An aircraft's belly ends at x = 100, and this piece closes the hull from there to the nose. x is from the aircraft's centre, z from the ground.
- The belly is a nylon skin with its floor, 2.7 mm thick, at z = 192. Its front edge runs straight across to y = ±140, then up to (114, ±169) at z = 255. The two become one cover for good.
- The nose above has its lower edge through (114, ±169, 255), (172, ±103, 243) and (237, ±46, 236).
- Two arms run out from the centre through this piece's sides, at 45° to x and with their middle at z = 223. They are hexagonal tubes, 28 mm across flats, with flats up and down. Over each arm a tongue of the nose reaches down to z = 238.
- The frame plate's underside is at z = 205, with M3 threads at (152, ±22).
- A camera at (193.5, 0, 232) looks forward and 30° down through a lens 16 mm wide.
- Two drain pipes, 8.2 mm thick, come down to the outside at (225, ±22).
- Cooling air needs at least 3,400 mm² of openings, not facing forward.
- Rain and grass; 40 a year.

The joint to the belly comes first, since this cowl hangs partly on it. A lap as thick as the skin reaches 7 mm back inside the belly and gives the adhesive a face to hold. Up the sides the seam follows a crease between facets, where it shows least. Both pieces are sintered PA12. Their inside is the outside scaled down by a nominal 2.4 mm, which leaves 2.7 mm in the floor and up to 3.5 mm in the front face.

The floor stays level with the belly's, and the air comes in through it: 35 slots, each 4 mm wide, give about 3,800 mm². The front face slopes back from the beak to the floor, so the camera looks out almost square to it through an 18 mm hole. Beside that hole, two openings of about 20 × 9 mm, measured on the slope, let the drain pipes end flush with the outside.

Two posts take M3 screws up into the frame plate, with their heads sunk into the floor. The upper edge keeps a 0.3 mm gap to the nose, and each side has a notch for an arm, open at the top and about 0.7 mm clear of it, so the cover can drop away.

The part in CadQuery (millimetres):

```python
"""Chin cowl, in the brief's x and z.

Only what lies ahead of the belly's front edge is kept, and the lap is added to it.
"""

import math
import cadquery as cq

ARM_Z = 223                                   # middle plane of the arms
STEM_ANGLES = (45, 315)
HEX_AF = 28
HEX_LEAN = 30                                 # of the arms' four slanted faces, from upright
HEX_HALF = HEX_AF / 2 / math.cos(math.radians(HEX_LEAN))
SKIN = 2.4
NOSE_SLOPE = 14
HULL_MID, HULL_HALF = (0, 0, 275), (205, 160, 75)
BELLY_Z, CHINE_Z = 192, 256
CREST = (34, 20, 357)
NOSE = (211, 30, CREST[2] - (211 - CREST[0]) * math.tan(math.radians(NOSE_SLOPE)))
HULL = dict(
    beak=(237, 46, 237), cheek=(172, 103, 244), chine_front=(114, 169, CHINE_Z), chine_rear=(-114, 169, CHINE_Z),
    chin=(211, 28, BELLY_Z), belly_front=(100, 140, BELLY_Z), belly_rear=(-100, 140, BELLY_Z))
HULL_SPINE = ["chine_rear", "belly_rear", "belly_front", "chin", "beak", "cheek", "chine_front"]
HULL_FACETS = ["chine_front chine_rear belly_rear belly_front", "chine_front belly_front cheek", "cheek belly_front chin", "cheek chin beak"]
CHIN_SEAM = ("chine_front", "belly_front")
LAP = 7
SEAM_DROP, SEAM_GAP, STEM_GAP = 1, 0.3, 0.8   # upper hull to lower, just under the chine; the last is the gap round the arms
BELLY_POSTS = [(152, 22), (152, -22)]
POST_D, POST_GRIP, POST_HOLE = 10, 5, 3.6
INLET_W, INLET_PITCH = 4, 8
INLETS = [(114, 0, 11, 24), (114, 46, 8, 30), (114, 82, 4, 30)]      # first x, y, count, length
LIDAR_X = 140
SINK_T = 15
DRAIN_X = 69
DRAIN_Y = 22
DRAIN_D = 8.2
LOWER_T = 4
LOWER_LOW = ARM_Z - HEX_AF / 2 - LOWER_T
CAMERA_TILT = 30
CAMERA_AT = (193.5, 0, 232)
LENS_D = 16
DAMPER_H = 8
WELL_Z = -SINK_T - DAMPER_H
DRAIN_WAY = cq.Vector(HULL["beak"][0] - NOSE[0], 0, HULL["beak"][2] - NOSE[2]).normalized()
DRAIN_L = 77                                  # from a drain pipe's top to the middle of its spout


def both_halves(half):
    return half + [(x, -y) for x, y in reversed(half)]


def hull(wall=0):
    """The hull below its chine, a symmetric body of flat facets; with a wall, the room inside it."""
    at = {name: cq.Vector(*[m + (v - m) * (1 - wall / h) for v, m, h in zip(p, HULL_MID, HULL_HALF)]) for name, p in HULL.items()}

    def other(v):
        return cq.Vector(v.x, -v.y, v.z)

    loops = [[at[name] for name in facet.split()] for facet in HULL_FACETS]
    loops += [[other(v) for v in reversed(loop)] for loop in loops]
    loops += [[at[a], other(at[a]), other(at[b]), at[b]] for a, b in zip(HULL_SPINE, HULL_SPINE[1:] + HULL_SPINE[:1])]
    faces = [cq.Face.makeFromWires(cq.Wire.makePolygon(loop, close=True)) for loop in loops]
    return cq.Workplane(obj=cq.Solid.makeSolid(cq.Shell.makeShell(faces)))


def above_seam(gap):
    """All that belongs to the upper hull."""
    line = [(x, z - SEAM_DROP - gap) for x, _, z in (HULL["chine_front"], HULL["cheek"], HULL["beak"])]
    return (
        cq.Workplane("XZ")
        .polyline([(-250, line[0][1]), *line, (250, line[-1][1]), (250, 400), (-250, 400)])
        .close()
        .extrude(200, both=True)
    )


def ahead_of(seam, shift=0, top=400):
    line = [(HULL[name][0] + shift, HULL[name][1]) for name in seam]
    return cq.Workplane("XY").polyline(both_halves([(300, 200), (line[0][0], 200), *line])).close().extrude(top)


section = hull().cut(hull(SKIN)).intersect(ahead_of(CHIN_SEAM)).cut(above_seam(SEAM_GAP))

# ways for the arms, open at the top
half, low = HEX_HALF + STEM_GAP, HEX_AF / 2 + STEM_GAP
for angle in STEM_ANGLES:
    c, s = math.cos(math.radians(angle)), math.sin(math.radians(angle))
    arm = (
        cq.Workplane(cq.Plane((150 * c, 150 * s, ARM_Z), (-s, c, 0), (c, s, 0)))
        .polyline([(-half / 2, -low), (half / 2, -low), (half, 0), (half, 40), (-half, 40), (-half, 0)])
        .close()
        .extrude(80)
    )
    section = section.cut(arm)

belly = cq.Workplane("XY", origin=(0, 0, BELLY_Z))
post_h = LOWER_LOW - BELLY_Z
section = (
    section
    .union(belly.pushPoints(BELLY_POSTS).circle(POST_D / 2).extrude(post_h))
    .cut(belly.pushPoints(BELLY_POSTS).circle(POST_HOLE / 2).extrude(post_h))
    .cut(belly.pushPoints(BELLY_POSTS).circle(3.3).extrude(post_h - POST_GRIP))
)

# the air's inlets
for x, y, count, length in INLETS:
    places = [(x + k * INLET_PITCH, side) for k in range(count) for side in {y, -y}]
    section = section.cut(belly.pushPoints(places).slot2D(length, INLET_W, 90).extrude(2 * SKIN))

# the drains' spouts
slope = math.radians(NOSE_SLOPE)
spout_x = LIDAR_X + DRAIN_X * math.cos(slope) + WELL_Z * math.sin(slope) + (DRAIN_L - 4) * DRAIN_WAY.x
spouts = (
    belly.pushPoints([(spout_x, DRAIN_Y), (spout_x, -DRAIN_Y)])
    .rect(DRAIN_D + 2, DRAIN_D + 1)
    .extrude(CHINE_Z - BELLY_Z)
    .edges("|Z")
    .fillet(3.5)
)
section = section.cut(spouts)

tilt = math.radians(CAMERA_TILT)
camera = cq.Plane(CAMERA_AT, (0, 1, 0), (math.cos(tilt), 0, -math.sin(tilt)))
section = section.cut(cq.Workplane(camera).circle(LENS_D / 2 + 1).extrude(50))

lap = (
    hull(SKIN)
    .cut(hull(2 * SKIN))
    .intersect(ahead_of(CHIN_SEAM, -LAP, CHINE_Z - LAP))
    .cut(ahead_of(CHIN_SEAM, LAP))
)

result = section.union(lap)
```
